In a survey boat's battery tray, this part stands on the floor behind two packs, keeps them from sliding aft (5.4 kg at 3 g, about 160 N), and sets how far a flat clamp plate comes down when two hand knobs are tightened, up to 1 kN each. The rear pack is 138 mm high on a 3 mm sponge pad and should be pressed 1 mm into it; 26 mm lie free between the pack and the tray's rear lip, and the knobs' M5 screws pass 28 mm to each side of the centre line, 13 mm behind the pack. The part is glued under the clamp plate, midway between the screws and 0.5 mm behind the pack. The bay can be damp, and 150 are needed a year.

Hands tighten knobs unevenly, so the pack's squeeze must come from a length, not from feel. The spacer is a hard stop: 138 + 3 − 1 = 140 mm high, and further turning only loads the spacer, not the pack.

A piece of rectangular aluminium tube, 6063, sawn square, does it without machining. The section is 20 × 45 with 2 mm walls. It fits the 26 mm gap and clears each M5 screw by 3 mm.

Both knobs at full grip put 2 kN on 244 mm² of wall, about 8 MPa. The packs' 160 N at mid-height bends it to some 4 MPa. The width of 45 also keeps the clamp plate from rocking sideways.

It is tumbled, since hands meet its edges.

The model, in build123d:

```python
"""Battery spacer. The clamp's heel: it stands on the tray behind the packs and keeps them from sliding aft."""

from build123d import *

BATTERY = (84, 120, 138)
PAD_T = 3
SPACER_TUBE, SPACER_WALL, PAD_SQUEEZE = (20, 45), 2, 1  # the knobs draw the clamp down on this tube, and the clamp presses the aft pack into its pad
SPACER_H = PAD_T - PAD_SQUEEZE + BATTERY[2]

with BuildPart() as tube:
    with BuildSketch():
        Rectangle(*SPACER_TUBE)
        Rectangle(*[side - 2 * SPACER_WALL for side in SPACER_TUBE], mode=Mode.SUBTRACT)
    extrude(amount=SPACER_H)

result = tube.part
```
